A slim cable chain feeds the manipulator's moving arm. Its standing end needs a seat on the side of the saddle above the arm.

Datums are the saddle's top face and the outer face of the 2 mm cover on its side. The saddle behind the cover is aluminium, 30 mm thick. The chain is 46 mm wide and runs parallel to the side, with its middle 43 mm out. Its end sits on a level face 6 mm below the saddle's top and takes two M4 screws, 30 and 56 mm out. The chain's return run passes below, with its top 55 mm under the saddle's top. Switch carriers leave 74 mm of free length along the side. Chain and leads push with about 20 N. 60 a year.

Twenty newtons ask little, so the chain's seat and the room around it set the shape. It is an angle of 4 mm S235, laser-cut, bent once and zinc plated.

The level leg reaches 69 mm out, 3 mm past the chain's edge. Its two M4 threads are tapped in the sheet, which saves reaching under it with nuts. Bending there is 20 × 43 / 133 = 6 MPa.

The other leg hangs down over the saddle's edge and takes two M5 screws, 23 mm below the top, through the cover into the aluminium. It ends 35 mm down, 20 mm above the returning chain. A leg turned upward would have only 6 mm of saddle behind it.

At 50 mm wide it leaves 10 mm or more to the switch carrier on each side.

The part in FreeCAD (millimetres):

```python
"""Chain shelf, drawn where it sits on the manipulator: the saddle's top is at z = -715, the cover's outer face at y = -217, and outward is -y."""

import math

import FreeCAD as App
import Part
from FreeCAD import Vector

FAR = Vector(0, 1, 0)
UP = Vector(0, 0, 1)


def row(count, pitch, middle=0):
    return [middle + (k - (count - 1) / 2) * pitch for k in range(count)]


def pairs(apart, middle=0):
    return row(2, apart, middle)


CLEARANCE = {3: 3.4, 4: 4.5, 5: 5.5, 6: 6.6, 8: 9, 10: 11, 12: 13.5}  # ISO 273 medium
RAIL_30_TOTAL = 45
GRINDING = 0.5
SLIM_CHAIN_WIDTH, SLIM_CHAIN_HEIGHT, SLIM_CHAIN_RADIUS = 46, 34, 59
SLIM_SCREWS = 26
LINK_R = SLIM_CHAIN_RADIUS - SLIM_CHAIN_HEIGHT / 2
TOW_END_RISE, TRAY_END_RISE = 18, 20  # from its pin
SLIM_CHAIN_Y = -260
SHEET_T = 2
FOOT_TOP = -690.5
FOOT_T = 25 - GRINDING
FOOT_W = 430
SADDLE_T = 30
SADDLE_TOP = FOOT_TOP - FOOT_T
SADDLE_UNDER = SADDLE_TOP - SADDLE_T
SKIRT_OUT = -FOOT_W / 2 - SHEET_T
CHAIN_SHELF_X, CHAIN_SHELF_W, CHAIN_SHELF_T, CHAIN_SHELF_SCREWS_Z = -320, 50, 4, -738
ARM_Z = SADDLE_UNDER - RAIL_30_TOTAL
TRAY_TOP = -17
SHELF_TOP = ARM_Z + TRAY_TOP + TRAY_END_RISE + 2 * LINK_R - TOW_END_RISE


def drill(points, out, d, depth):
    """Cylinders that go in from the points, against the outward direction."""
    return [Part.makeCylinder(d / 2, depth, p, -out) for p in points]


def folded(x, y_out, y_end, z_low, z_top, thickness, radius):
    """The section at x of a sheet bent once, from a skirt to a shelf."""
    outer = radius + thickness
    y_bend, z_bend = y_out - outer, z_top - outer

    def on_bend(r):
        return Vector(x, y_bend + r * math.cos(math.pi / 4), z_bend + r * math.sin(math.pi / 4))

    a = Vector(x, y_out, z_low)
    b = Vector(x, y_out, z_bend)
    c = Vector(x, y_bend, z_top)
    d = Vector(x, y_end, z_top)
    e = Vector(x, y_end, z_top - thickness)
    f = Vector(x, y_bend, z_top - thickness)
    g = Vector(x, y_out - thickness, z_bend)
    h = Vector(x, y_out - thickness, z_low)
    edges = [
        Part.LineSegment(a, b).toShape(),
        Part.Arc(b, on_bend(outer), c).toShape(),
        Part.LineSegment(c, d).toShape(),
        Part.LineSegment(d, e).toShape(),
        Part.LineSegment(e, f).toShape(),
        Part.Arc(f, on_bend(radius), g).toShape(),
        Part.LineSegment(g, h).toShape(),
        Part.LineSegment(h, a).toShape(),
    ]
    return Part.Face(Part.Wire(edges))


section = folded(
    CHAIN_SHELF_X - CHAIN_SHELF_W / 2,
    SKIRT_OUT,
    SLIM_CHAIN_Y - SLIM_CHAIN_WIDTH / 2 - 3,
    CHAIN_SHELF_SCREWS_Z - 12,
    SHELF_TOP,
    CHAIN_SHELF_T,
    CHAIN_SHELF_T,
)
shelf = section.extrude(Vector(CHAIN_SHELF_W, 0, 0))

screw_holes = drill(
    [Vector(x, SKIRT_OUT, CHAIN_SHELF_SCREWS_Z) for x in pairs(SLIM_SCREWS, CHAIN_SHELF_X)],
    FAR, CLEARANCE[5], CHAIN_SHELF_T)
tapped_holes = drill(
    [Vector(CHAIN_SHELF_X, y, SHELF_TOP) for y in pairs(SLIM_SCREWS, SLIM_CHAIN_Y)],
    UP, 4, CHAIN_SHELF_T)
shelf = shelf.cut(screw_holes + tapped_holes)

result = shelf
Part.show(result)
```
